- Cuts grass under a robotic mower. Three hang from a disc of radius 93 and swing freely, so that they give way to stones.
- Pivot: a screw at radius 84 with a shoulder 6 across and 1 long, between the disc's insert and a head 9.6 across.
- The tip must cut a circle of radius 110; the guard begins at about 117.
- Speed 2,900 rpm, one blade at a time may strike wood or stone.
- Wet grass all season, no oil.
- The owner changes blades, and wants long use from each.
- 60,000 a year for new machines, spares on top.

Stainless 420 can be hardened for an edge and resists wet grass. At this volume the blank is stamped from 0.6 mm strip, then hardened and ground.

The blade is a plain rectangle of 35 × 18. Its hole lies 9 from the end, which puts the tip 26 beyond the pivot, at radius 110. A second hole at the other end lets the owner turn the blade round and use a fresh edge. Both long edges are ground at 20°, over 1.65 mm of width.

The holes are 6.3 on the 6 mm shoulder, and the 0.6 thickness leaves 0.4 under the screw's head, so the blade swings freely.

It weighs about 2.4 g with its middle at radius 92.5. At 304 rad/s it pulls 0.0024 × 304² × 0.0925 = 20.5 N. Beside the hole 6 mm² of steel remain, so the stress is only 3.4 MPa; wear and impact set the thickness.

The part in build123d (millimetres):

```python
"""Blade. Both long edges cut, and either hole takes the screw."""

import math
from build123d import *

UP = Vector(0, 0, 1)
SIDES = (-1, 1)
BLADE_L = 35
BLADE_W = 18
BLADE_T = 0.6
BLADE_HOLE = 6.3
BLADE_END = 9


def tan(degrees):
    return math.tan(math.radians(degrees))


def contour(corners, inset=0.0):
    """A closed wire in XY through corners (x, y, radius), drawn in by inset."""
    points = [Vector(c[0], c[1]) for c in corners]
    sense = math.copysign(1, sum(a.cross(b).Z for a, b in zip(points, points[1:] + points[:1])))
    runs = []
    for k, p in enumerate(points):
        a, b = (p - points[k - 1]).normalized(), (points[(k + 1) % len(points)] - p).normalized()
        na, nb, turn = UP.cross(a) * sense, UP.cross(b) * sense, math.copysign(1, a.cross(b).Z * sense)
        p = p + (na + nb) * (inset / (1 + na.dot(nb)))
        r = max(corners[k][2] - inset * turn, 0.3) if len(corners[k]) > 2 and corners[k][2] else 0
        half = math.radians(a.get_angle(b)) / 2
        runs.append((p - a * r * math.tan(half), p + (b - a).normalized() * r * (1 / math.cos(half) - 1), p + b * r * math.tan(half)) if r else (p,))
    edges = []
    for run, after in zip(runs, runs[1:] + runs[:1]):
        if len(run) > 1:
            edges.append(Edge.make_three_point_arc(*run))
        edges.append(Edge.make_line(run[-1], after[0]))
    return Wire(edges)


def prism(corners, z0, z1, inset=0.0, draft=0.0):
    """The outline from z0 to z1, drawn in by inset at z0; it narrows by its draft toward z1."""
    start = contour(corners, inset).translate((0, 0, z0))
    if not draft:
        return Solid.extrude(Face(start), (0, 0, z1 - z0))
    return Solid.make_loft([start, contour(corners, inset + abs(z1 - z0) * tan(draft)).translate((0, 0, z1))], ruled=True)


def cut(*shapes):
    add(list(shapes), mode=Mode.SUBTRACT)


BLADE_BEVEL = 20

with BuildPart() as blade:
    with BuildSketch():
        RectangleRounded(BLADE_L, BLADE_W, 0.5)
        with Locations(*((s * (BLADE_L / 2 - BLADE_END), 0) for s in SIDES)):
            Circle(BLADE_HOLE / 2, mode=Mode.SUBTRACT)
    extrude(amount=BLADE_T)
    cut(*(Plane.YZ * prism([(s * BLADE_W / 2, 0), (s * BLADE_W / 2, 1), (s * (BLADE_W / 2 - 1 / tan(BLADE_BEVEL)), 1)], -BLADE_L, BLADE_L) for s in SIDES))

result = blade.part
```
